- One of four rods that hang from a floating table and limit its movement, so that coils with 2 mm of room never touch their magnets.
- Heights are from the base plate's top face.
- Table: flat underside 57 mm up; an M5 screw comes down through it and reaches 8 mm past the face.
- Bush in the base: a 10 mm hole through a 3 mm web, whose top is at 0.
- Permitted travel: 1 mm sideways, 0.5 mm down.
- Lock cone, fitted to the lower end from below with an M5 screw that reaches 7 mm into the rod. It is 8 mm across at its top and slopes 30° to the horizontal. After 1 mm of lift it must seat in a matching cone that starts at the web's lower edge.
- Transport: the 12 kg table sees 5 g sideways, shared by four rods.
- Indoors; 800 a year.

Two diameters and their lengths set the travel. An 8 mm neck in the 10 mm hole gives 1 mm sideways, half of what the coils have. The 14 mm body ends in a shoulder 0.5 mm above the bush, so an overloaded table lands there, on a ring 2 mm wide.

The length sets the lock. The cone has to rise 0.58 mm into the hole before it fills 10 mm, so the neck ends 0.42 mm below the web; together that is the 1 mm of lift. Overall the rod is 60.4 mm long.

In transport each rod takes 12 x 9.81 x 5 / 4 = 147 N, about 62 mm below the table. That is 9.1 Nm, or 34 MPa at the top of the body, where the M5 thread hollows it.

I turn it from stainless steel 303 bar and tap both ends M5, 10.5 mm deep. The lower thread runs through the neck into the body.

The part in CadQuery (millimetres):

```python
"""Stop rod, upright as fitted; z = 0 is the bench, 13 mm below the base plate's top face."""

from math import radians, tan
import cadquery as cq

HEIGHT = 90
TOP_T = 12
BASE_T = 10
CARRIER_T = 8
FOOT_H = 3
BREAK = 0.4
FLOOR, CARRIER_TOP = FOOT_H + BASE_T, HEIGHT - TOP_T
CEILING = CARRIER_TOP - CARRIER_T
FLOAT, SIDE_FLOAT, LOCK_LIFT, CONE_SLOPE = 0.5, 1, 1, tan(radians(30))
BUSH_WEB = 3
ROD_D = 14
ROD_NECK_D = 8
END_THREAD = 10.5
ROD_Z = FLOOR - BUSH_WEB - LOCK_LIFT + SIDE_FLOAT * CONE_SLOPE
PITCH = {3: 0.5, 4: 0.7, 5: 0.8, 6: 1, 12: 1.5, 22: 1.5}


def tapped(places, d, depth):
    """A blind thread down from each place, drilled two pitches deeper."""
    return places.cboreHole(d - PITCH[d], d, depth, depth + 2 * PITCH[d])


def boss(d, z0, z1):
    return cq.Workplane("XY", origin=(0, 0, z0)).circle(d / 2).extrude(z1 - z0)


rod = (
    boss(ROD_NECK_D, ROD_Z, FLOOR + FLOAT)
    .union(boss(ROD_D, FLOOR + FLOAT, CEILING))
    .faces("<Z or >Z")
    .edges()
    .chamfer(BREAK)
)
rod = tapped(rod.faces(">Z").workplane(origin=(0, 0, CEILING)), 5, END_THREAD)
rod = tapped(rod.faces("<Z").workplane(origin=(0, 0, ROD_Z)), 5, END_THREAD)

result = rod
```
